- Closes the middle of a pool robot's wheel and hides the axle head.
- Datum: wheel axis, levels counted outward from the wheel's inner side.
- The wheel has a five-armed star recess, arm tips at radius 29.3, sunk 1.1 mm into its dished face. The recess floor is at level 17.9 in the centre.
- Between the arms are five slots, 3.6 mm wide, from radius 16.6 to 19.0, with catch edges at level 10.5.
- The fixed axle head, Ø12, ends at level 17.3 and must not rub. The wheel has 0.2 mm of end play each way on the axle.
- No working load, only knocks. It turns with the wheel under water and lies in the sun.
- Fitted once, without tools or glue.
- 100,000 a year.

Nothing loads the cap, so its snap fit and its looks decide the shape. ASA keeps its colour in the sun, and moulding gives dish, star and hooks in one shot.

The shell is 1.8 mm thick and follows the wheel's dish, with 0.3 mm of play at the star's tips and 0.16 to 0.22 mm along the straight flanks of its arms. The centre rises in a shallow crown, 3.1 mm thick in all, and its underside lies 0.6 mm off the axle head, or 0.4 mm when the wheel has slid fully inward.

Five hooks sit between the star's arms. Each leg is 3 mm wide, 1.5 mm thick and about 8.4 mm long below the shell. Entering the slot bends it about 0.55 mm, a strain of 1.5 × 1.5 × 0.55 / 8.4², or 1.8 %, which I accept in ASA for a single fitting. The catches have 0.15 mm of play, so the cap seats on its face and not on its hooks. Blades in the mould pass down to the barbs, so no slides are needed.

The part in CadQuery (millimetres):

```python
"""Hub cap."""

import math
import cadquery as cq

DRAFT = 0.7  # degrees, on the hooks
BARB = 0.65
HOOK_PLAY = 0.15
WHEEL_W = 22
WHEEL_RIDGE_R = 32
STAR_TIP, STAR_ROOT, STAR_ARMS, STAR_PHASE = 29, 18.5, 5, 90
CAP_CATCH, HOOK_R = 10.5, 18.9
CAP_HOOK = (3, 1.5, WHEEL_W - 2, CAP_CATCH - HOOK_PLAY)


def sin(degrees):
    return math.sin(math.radians(degrees))


def cos(degrees):
    return math.cos(math.radians(degrees))


def tan(degrees):
    return math.tan(math.radians(degrees))


def polar(radius, turn):
    return radius * cos(turn), radius * sin(turn)


def snap_hook(width, thickness, root, catch):
    """A snap leg from a root level to a catch level; there its face lies on x = 0, and its barb points to +X."""
    way, lean = math.copysign(1, catch - root), abs(catch - root) * tan(DRAFT)
    tip = catch + way * 2.4
    profile = [
        (-lean, root),
        (0, catch),
        (BARB, catch),
        (BARB, catch + way * 0.6),
        (-0.3, tip),
        (0.05 - thickness, tip),
        (-lean - thickness, root),
    ]
    web = cq.Workplane("XZ").polyline(profile).close().extrude((width + 1) / 2, both=True)
    return (
        cq.Workplane(cq.Plane((0, 0, root), (1, 0, 0), (0, 0, way)))
        .rect(20, width)
        .extrude(abs(tip - root), taper=DRAFT)
        .intersect(web)
    )


def dish(lift):
    """All that lies outside the wheel's dished face, lifted by so much."""
    return (
        cq.Workplane("XZ")
        .moveTo(9.5, WHEEL_W - 3 + lift)
        .spline(
            [(20, WHEEL_W - 1.9 + lift), (WHEEL_RIDGE_R, WHEEL_W + 0.3 + lift)],
            includeCurrent=True,
        )
        .lineTo(42, WHEEL_W - 2.1 + lift)
        .lineTo(42, 30)
        .lineTo(0, 30)
        .lineTo(0, WHEEL_W - 3 + lift)
        .close()
        .revolve(360, (0, 0, 0), (0, 1, 0))
    )


def star(grow, bottom):
    corners = [(STAR_ROOT - 1.2, -180 / STAR_ARMS), (STAR_TIP + 0.6, -11.5), (STAR_TIP + 0.6, 11.5)]
    points = [
        polar(r + grow, STAR_PHASE + k * 360 / STAR_ARMS + t)
        for k in range(STAR_ARMS)
        for r, t in corners
    ]
    outline = cq.Sketch().polygon(points + points[:1]).vertices().fillet(4.2)
    return (
        cq.Workplane("XY", origin=(0, 0, bottom))
        .placeSketch(outline)
        .extrude(WHEEL_W + 2 - bottom, taper=0.1)
    )


HOOKS = [STAR_PHASE + (k + 0.5) * 360 / STAR_ARMS for k in range(STAR_ARMS)]

centre = WHEEL_W - 2.3
crown = (
    cq.Workplane("XZ")
    .moveTo(0, centre + 1.3)
    .radiusArc((9.3, centre), 34)
    .lineTo(0, centre)
    .close()
    .revolve(360, (0, 0, 0), (0, 1, 0))
)
cap = star(0, WHEEL_W - 6).intersect(dish(-1.1)).cut(dish(0.7)).union(crown)

hook = snap_hook(*CAP_HOOK).translate((HOOK_R, 0, 0))
for turn in HOOKS:
    cap = cap.union(hook.rotate((0, 0, 0), (0, 0, 1), turn))

result = cap
```
